A servo's output arm turns a link through 180° and back, with up to 3.38 N·m at stall (141 N at 24 mm) and a third of that in steady work. From the output axis and the underside of the arm's hub, the steel shaft has 25 spline teeth, 5.9 mm outside and 5.3 mm at the root, and ends at z 3.5 with its last 0.9 mm chamfered; an M3 × 6 screw enters its end, and M3 link screws enter at x 20 and 24 mm. The servo's case lies at z −0.45 out to a radius of 5.5 mm and at z −1.9 beyond its boss; the arm must have no play on the spline, come off again and stay below z 7, and 20,000 are needed a year.

A broached socket alone would leave play, so the hub is slit and closed on the spline. The 0.8 mm slit runs from the back of the hub through the socket to a 2.5 mm relief hole at x 9. An M2 screw crosses it in front of the spline and another behind, from opposite sides.

The arm is 6061-T6, milled from flat bar. Stall torque puts about 1,200 N on the spline, roughly 60 MPa of shear in the aluminium teeth. Beside the relief hole the 3.6 mm thick lever bends at about 141 × 15 / 33.6 = 63 MPa. Both are well within the alloy.

The hub is 14.4 mm across and 5.7 mm high, enough for the clamp screws beside the socket. The broach stops 0.5 mm short of the socket's floor, where the shaft is chamfered anyway, which leaves room for chips. Bosses 1.7 mm deep under the link holes give 5.3 mm of M3 thread.

CAD program (CadQuery, mm):

```python
"""Arm."""

import math
import cadquery as cq

# The 25-tooth servo spline
SPLINE_MODULE, SPLINE_COUNT, SPLINE_SHIFT, SPLINE_TIP, SPLINE_PRESSURE = 0.22, 25, 0.8, 5.9, 30
HUB_D, HUB_H = 14.4, 5.7
SOCKET_H, SOCKET_MINOR_D, SOCKET_MOUTH_D = 3.5, 5.5, 6.2  # for the 25-tooth servo spline
SOCKET_TIP, SOCKET_BACKLASH = SPLINE_TIP + 0.04, -0.02  # the teeth of the arm's broached spline
CHIP_ROOM = 0.5  # the broach stops this far short of the socket's floor; the spline's chamfer lies there
ARM_T, NECK_W, TIP_W, NECK_BLEND_R, ARM_EDGE = 3.6, 8.0, 7.0, 6.0, 0.2
LINK_HOLES, LINK_THREAD, LINK_BOSS_D, LINK_BOSS_H, LINK_BOSS_R = (20.0, 24.0), 3.0, 5.6, 1.7, 1.7
RECESS_D, RECESS_DEPTH, CENTRE_HOLE_D = 8.2, 1.0, 3.2
SLIT_W, RELIEF_X, RELIEF_D = 0.8, 9.0, 2.5
CLAMP_X, CLAMP_Z, CLAMP_SEAT, CLAMP_SPOT_D = 5.2, 2.4, {1: 3.3, -1: 4.5}, 4.0
CLAMP_THREAD = 2.0
CLAMP_CLEAR = 2.2


def polar(radius, angle):
    return (radius * math.cos(angle), radius * math.sin(angle))


def involute(inner_d):
    """Radius and angle from the tooth's middle, along a flank from that diameter to the tip."""
    pressure, pitch_r = math.radians(SPLINE_PRESSURE), SPLINE_MODULE * SPLINE_COUNT / 2
    thickness = SPLINE_MODULE * (math.pi / 2 + 2 * SPLINE_SHIFT * math.tan(pressure)) - SOCKET_BACKLASH
    radii = [(inner_d + (SOCKET_TIP - inner_d) * (k / 5) ** 1.5) / 2 for k in range(6)]
    rolls = [math.acos(min(pitch_r * math.cos(pressure) / r, 1)) for r in radii]
    return [(r, thickness / (2 * pitch_r) + math.tan(pressure) - pressure - math.tan(a) + a) for r, a in zip(radii, rolls)]


def toothed(inner_d):
    """The section of the spline, its first tooth on +x; its roots are plain."""
    flank = involute(inner_d)
    pitch = 2 * math.pi / SPLINE_COUNT
    section = cq.Workplane("XY").moveTo(*polar(flank[0][0], -flank[0][1]))
    for turn in (n * pitch for n in range(SPLINE_COUNT)):
        rising = [polar(r, turn - a) for r, a in flank]
        falling = [polar(r, turn + a) for r, a in reversed(flank)]
        section = (
            section.spline(rising[1:], includeCurrent=True)
            .threePointArc(polar(SOCKET_TIP / 2, turn), falling[0])
            .spline(falling[1:], includeCurrent=True)
            .threePointArc(polar(inner_d / 2, turn + pitch / 2), polar(inner_d / 2, turn + pitch - flank[0][1]))
        )
    return section.close()


def link_bosses(z):
    """Two round bosses that run into each other, with a blended waist."""
    middle, half = sum(LINK_HOLES) / 2, (LINK_HOLES[1] - LINK_HOLES[0]) / 2
    reach = LINK_BOSS_D / 2 + LINK_BOSS_R
    blend_y, share = math.sqrt(reach**2 - half**2), LINK_BOSS_R / reach
    x, y = half * share, blend_y * (1 - share)
    end, waist = half + LINK_BOSS_D / 2, blend_y - LINK_BOSS_R
    return (
        cq.Workplane("XY", origin=(0, 0, z))
        .moveTo(middle + x, -y)
        .threePointArc((middle + end, 0), (middle + x, y))
        .threePointArc((middle, waist), (middle - x, y))
        .threePointArc((middle - end, 0), (middle - x, -y))
        .threePointArc((middle, -waist), (middle + x, -y))
        .close()
    )


def clamp_plane(side):
    """The seat of the clamp screw in front of the spline (1) or behind it (-1); its z points out of the hub."""
    return cq.Plane(origin=(side * CLAMP_X, -side * CLAMP_SEAT[side], CLAMP_Z), xDir=(1, 0, 0), normal=(0, -side, 0))


lever_z = HUB_H - ARM_T

# Hub and tapered lever, blended
arm = (
    cq.Workplane("XY", origin=(0, 0, lever_z))
    .circle(HUB_D / 2)
    .extrude(ARM_T)
    .moveTo(0, -NECK_W / 2)
    .lineTo(LINK_HOLES[1], -TIP_W / 2)
    .threePointArc((LINK_HOLES[1] + TIP_W / 2, 0), (LINK_HOLES[1], TIP_W / 2))
    .lineTo(0, NECK_W / 2)
    .close()
    .extrude(ARM_T)
)
arm = arm.edges("|Z").edges("<X").fillet(NECK_BLEND_R)
arm = arm.faces(">Z").edges().chamfer(ARM_EDGE)
arm = arm.union(cq.Workplane("XY").circle(HUB_D / 2).extrude(lever_z))
arm = arm.union(link_bosses(lever_z).extrude(-LINK_BOSS_H))

top = cq.Workplane("XY", origin=(0, 0, HUB_H))
arm = (
    arm.copyWorkplane(top)
    .pushPoints([(x, 0) for x in LINK_HOLES])
    .cskHole(LINK_THREAD, LINK_THREAD + 0.5, 90)
)

# Spline socket and the recess for the centre screw
arm = arm.cut(cq.Workplane("XY").circle(SOCKET_MINOR_D / 2).extrude(SOCKET_H))
arm = arm.cut(toothed(SOCKET_MINOR_D - 0.1).extrude(SOCKET_H - CHIP_ROOM))
arm = arm.cut(cq.Workplane(obj=cq.Solid.makeCone(SOCKET_MOUTH_D / 2, SOCKET_MOUTH_D / 2 - 0.5, 0.5)))
arm = arm.copyWorkplane(top).pushPoints([(0, 0)]).cboreHole(CENTRE_HOLE_D, RECESS_D, RECESS_DEPTH)

# Slit with its relief hole, and a clamp screw across it on each side of the spline
arm = arm.cut(cq.Workplane("XY").moveTo(RELIEF_X, 0).circle(RELIEF_D / 2).extrude(HUB_H))
arm = arm.cut(
    cq.Workplane("XY")
    .box(RELIEF_X + HUB_D, SLIT_W, HUB_H, centered=(False, True, False))
    .translate((-HUB_D, 0, 0))
)
for side in (1, -1):
    seat = clamp_plane(side)
    arm = arm.cut(cq.Workplane(seat).circle(CLAMP_SPOT_D / 2).extrude(HUB_D))
    arm = arm.cut(cq.Workplane(seat).circle(CLAMP_CLEAR / 2).extrude(-CLAMP_SEAT[side]))
    arm = arm.cut(cq.Workplane(seat).circle(CLAMP_THREAD / 2).extrude(-HUB_D))

result = arm
```
